Inside a robot's head, something has to join the face mask and a circuit board to the housing that pans the head. Origin: where the tilt and pan axes cross; x sideways, y forward, z up.

The housing offers a flat front face at y 41, 26.5 mm wide, from z 36 to 92, with pilot holes for 2.9 mm screws at x 0, z 58 and 84. Nothing may sit lower than z 92 behind that face. The mask has flat pads inside its temples at x ±54, y 50, z 123, and one inside its crown at y 33, z 193.5; a 2.9 mm screw comes through each. The board, 40 x 32 mm, has its front face at y 24 and holes at x ±17, z 123, for 2.2 mm screws.

The tilt and pan drives stall at 1.3 N m each, so a sideways push at the temples reaches about 26 N. We build 20 a year.

Three mask points, two board holes and one narrow face have to be linked, and a push of 26 N is a light load. A light open frame is enough, in one PETG print.

The spine is a channel as wide as the housing's face, 26.5 mm, with two side ribs 2.5 mm thick. A 4 mm web at its foot lies on the housing and takes the two screws. Above z 94.5 the ribs step back over the housing's top, which brings them under the crown. There a 9 mm deck joins them and carries a 9 mm post up to the mask's pad.

A cross bar of 10 x 14 mm runs from temple to temple, 108 mm long, so both side screws bite into the ends of one solid bar. Two 6 mm posts reach back from the same bar to the board. Between the ribs the channel stays open.

The model, in build123d:

```python
"""Head frame."""

from build123d import *

CUT = Mode.SUBTRACT
X, Y, Z = Vector(1, 0, 0), Vector(0, 1, 0), Vector(0, 0, 1)
BOTH = (-1, 1)
FAR = 400
SMALL, USUAL = (2.5, 4.8, 1.7), (3.3, 6.2, 2.3)  # for thread-forming screws 2.2 and 2.9
PAN_Z = (28, 92)
PAN_FRONT = 41
PAN_SCREWS = (58, 84)
RIB_X, RIB_T = 13.25, 2.5
TEMPLE, TEMPLE_X, TEMPLE_SEAT, CROWN_Y = (50, 123), 54, 59, 33
HEAD_BOARD = (0, 24, 123)
MASK_WALL = 2.5
BOARD_T = 1.6
BOARD_HOLES = 17
MASK_ROWS = ((-12, 14, 98, 0, 0, 0), (-6, 28, 108, 2, 0, 0), (7, 41, 114, 5, 0, 0), (24, 49, 115, 1, 0, 0), (40, 54, 117, 7, 0, 0), (53, 56, 118, 7, 1, 0),
             (66, 58, 118, 4, 4, 0), (78, 60, 118, 22, 9, 0), (96, 61, 117, 15, 12, 0), (116, 62, 115, 5, 0, -6), (135, 62, 115, 2, 0, 0),
             (156, 58, 112, 0, 0, 0), (176, 48, 100, 0, 0, 0), (189, 34, 82, 0, 0, 0), (196, 17, 58, 0, 0, 0))


def facing(at, way, up=None):
    """A place at a point with its z along way and, if given, its y along up."""
    return Location(Plane(at, z_dir=way) if up is None else Plane(at, x_dir=Vector(up).cross(Vector(way)), z_dir=way))


def across(axis, at):
    """The sketch plane square to an axis: (y, z) across X, (x, z) across Y, (x, y) across Z."""
    return Plane.YZ.offset(at) if axis is X else Plane.XZ.offset(-at) if axis is Y else Plane.XY.offset(at)


def rod(d, places, start, end, mode=Mode.ADD):
    """A cylinder along the z of each place."""
    with Locations([p * Pos(0, 0, (start + end) / 2) for p in (places if isinstance(places, list) else [places])]):
        Cylinder(d / 2, abs(end - start), mode=mode)


def bore(d, places, start, end):
    rod(d, places, start, end, CUT)


def slab(axis, span, outline, r=0, mode=Mode.ADD, place=Pos()):
    """A polygon with corner radius r, or a sketch, extruded along an axis from span[0] to span[1]."""
    with BuildSketch(Plane(place * across(axis, span[0]).location)) as sketch:
        if isinstance(outline, list):
            Polygon(*outline, align=None)
            if r:
                fillet(sketch.vertices(), r)
        else:
            add(outline)
    extrude(sketch.sketch, amount=span[1] - span[0], dir=(place * Pos(axis)).position - place.position, mode=mode)


def corners(us, vs):
    (u0, u1), (v0, v1) = sorted(us), sorted(vs)
    return [(u0, v0), (u1, v0), (u1, v1), (u0, v1)]


def block(xs, ys, zs, r=0, axis=Z, mode=Mode.ADD, place=Pos()):
    """A box between limits, its edges along axis rounded by r."""
    span, us, vs = (xs, ys, zs) if axis is X else (ys, xs, zs) if axis is Y else (zs, xs, ys)
    slab(axis, span, corners(us, vs), r, mode, place)


def about(half):
    return -half, half


def radial(axis, at, points, way=1):
    """Places on the plane across an axis, their z along it."""
    return [facing(across(axis, at).from_local_coords(p), axis * way) for p in points]


def screw_holes(places, hole, grip, length, sink=FAR):
    """For thread-forming screws whose heads bear at the places: counterbore, clearance hole through the grip, and pilot hole."""
    clear, head, pilot = hole
    if sink:
        bore(head, places, 0, sink)
    if grip:
        bore(clear, places, -grip, 0)
    if length:
        bore(pilot, places, -length - 1, -grip)


def board_screws(place):
    return [place * Pos(x * BOARD_HOLES, 0, BOARD_T) for x in BOTH]


HEAD_BOARD_SEAT = facing(HEAD_BOARD, -Y, Z)


def pan_screws():
    return radial(Y, PAN_FRONT + 3.6, [(0, z) for z in PAN_SCREWS])


def mask_screws():
    return [facing((x * TEMPLE_SEAT, *TEMPLE), X * x) for x in BOTH] + [Pos(0, CROWN_Y, MASK_ROWS[-1][0])]


y, z = TEMPLE
with BuildPart() as part:
    slab(X, about(RIB_X), [(PAN_FRONT, 50), (56, 50), (62, 130), (44, 187), (15, 187), (28, 145), (28, PAN_Z[1] + 2.5), (PAN_FRONT, PAN_Z[1] + 2.5)], 2)
    slab(X, about(RIB_X - RIB_T), [(PAN_FRONT + 4, 40), (70, 40), (70, 178), (0, 178), (0, PAN_Z[1] - 2), (PAN_FRONT + 4, PAN_Z[1] - 2)], mode=CUT)
    block(about(TEMPLE_X), (y - 5, y + 5), (z - 7, z + 7), 2, X)
    rod(6, board_screws(HEAD_BOARD_SEAT), HEAD_BOARD[1] - y, -BOARD_T)
    rod(9, Pos(0, CROWN_Y), 186, MASK_ROWS[-1][0] - MASK_WALL)
    screw_holes(board_screws(HEAD_BOARD_SEAT), SMALL, 0, 7, 0)
    screw_holes(mask_screws(), USUAL, 0, 13, 0)
    screw_holes(pan_screws(), USUAL, 4, 0, 1)

result = part.part
```
